This is the fixed half of a small bolted vacuum joint on the side of a pump. A high-voltage feedthrough bolts to it and can be replaced.

Datum: its sealing face. The joint is CF16: six M4 screws on 27 mm, a copper gasket 21.25 x 16 x 2 mm in a 21.4 mm recess, and a knife edge of 18.3 mm. The screws can only be driven from the feedthrough's side. Behind, a stub tube of 19 mm outside and 16 mm bore ends 4 mm back from the face and is welded from inside. A live 6 mm pin at 7 kV runs down the axis and needs 4 mm of clearance.

A tubular guard slides on from the front. Its 34.5 mm bore must pass the rim, and its 36 mm seat must be centred and stopped 2.5 mm behind the face. Baked at 200 °C; 400 a year. The shop's lathe has no face-grooving tool.

The sealing side follows the CF16 standard. The free choices are at the back and the rim.

The flange is turned from 304L, 7.5 mm thick. The front 2.5 mm of the rim is 34 mm across, so the guard's bore passes over it. The other 5 mm is a collar of 35.92 mm. It centres the guard's seat with 0.08 mm of play, and its front face is the guard's stop.

The screw holes are tapped right through, since no nut can be held behind. They open to air, so they trap no gas in the vacuum.

The 16 mm bore continues the stub and leaves 5 mm round the live pin. The stub sits in a socket 19.1 mm across and 3.5 mm deep.

The outer flank of the knife edge is turned too. It falls at 20° and meets the recess wall at 70°, so a boring bar with a 35° insert reaches the corner and no face-grooving tool is needed. The insert's nose leaves a 0.4 mm radius at the root. Grooves across the face let leak-test gas reach the gasket. At 0.8 mm deep they also nick the knife's tip by 0.15 mm, a leak risk until they are stopped at the recess wall.

The part in build123d (millimetres):

```python
"""Port flange."""

from collections import namedtuple
from math import radians, tan
from build123d import *

Flange = namedtuple("Flange", "d t circle hole recess knife gasket_bore root")  # root: radius at the foot of the recess wall
CF16 = Flange(34, 7.5, 27, 4.4, 21.4, 18.3, 16, 0.4)
BOLTS, RIM_CHAMFER = 6, 0.4
KNIFE_DEPTH, KNIFE_ANGLE, RECESS_DEPTH = 0.65, 20, 1.2
LEAK_W, LEAK_DEPTH = 1.6, 0.8  # leak-check grooves
KNIFE_SLOPE = tan(radians(KNIFE_ANGLE))
SOCKET_PLAY = 0.1
STUB_D = 19
STUB_BORE = 16
CF16_SOCKET = 3.5
GUARD_SEAT, COLLAR_L, COLLAR_CHAMFER = 36, 5, 0.2
COLLAR_D = GUARD_SEAT - 0.08
LIP_D = 18.2
PORT_FLANGE = CF16, STUB_BORE, STUB_D + SOCKET_PLAY, CF16_SOCKET, 4  # tapped M4
UP = (Align.CENTER, Align.CENTER, Align.MIN)
DOWN = (Align.CENTER, Align.CENTER, Align.MAX)


def knife_edge(cf):
    """(r, z) at the foot of the recess wall, the knife's tip and its inner foot."""
    wall, tip = cf.recess / 2, cf.knife / 2
    return [(wall, -KNIFE_DEPTH - (wall - tip) * KNIFE_SLOPE), (tip, -KNIFE_DEPTH),
            (tip - (RECESS_DEPTH - KNIFE_DEPTH) * KNIFE_SLOPE, -RECESS_DEPTH)]


def flange(cf, bore, socket, socket_depth, hole, lip=0):
    """A knife-edge flange, its face on z = 0 and a tube socket in its back."""
    with BuildPart() as p:
        Cylinder(cf.d / 2, cf.t, align=DOWN)
        chamfer(p.edges().filter_by(GeomType.CIRCLE), RIM_CHAMFER)
        if lip:
            Cylinder(LIP_D / 2, cf.t + lip, align=DOWN)
        with BuildSketch(Plane.XZ) as recess:
            Polygon((0, 0), (cf.recess / 2, 0), *knife_edge(cf), (0, -RECESS_DEPTH), align=None)
            fillet(recess.vertices().sort_by(Axis.Y)[0], cf.root)
        revolve(axis=Axis.Z, mode=Mode.SUBTRACT)
        Hole(bore / 2)
        with Locations((0, 0, -cf.t - lip)):
            Cylinder(socket / 2, socket_depth, align=UP, mode=Mode.SUBTRACT)
        with PolarLocations(cf.circle / 2, BOLTS, 180 / BOLTS):
            Hole(hole / 2)
        Box(cf.d, LEAK_W, LEAK_DEPTH, align=DOWN, mode=Mode.SUBTRACT)
    return p.part


with BuildPart() as p:
    with Locations((0, 0, -CF16.t)):
        Cylinder(COLLAR_D / 2, COLLAR_L, align=UP)
    chamfer(p.edges().filter_by(GeomType.CIRCLE), COLLAR_CHAMFER)
    Hole(CF16.d / 2 - 2 * RIM_CHAMFER)
    add(flange(*PORT_FLANGE))

result = p.part
```
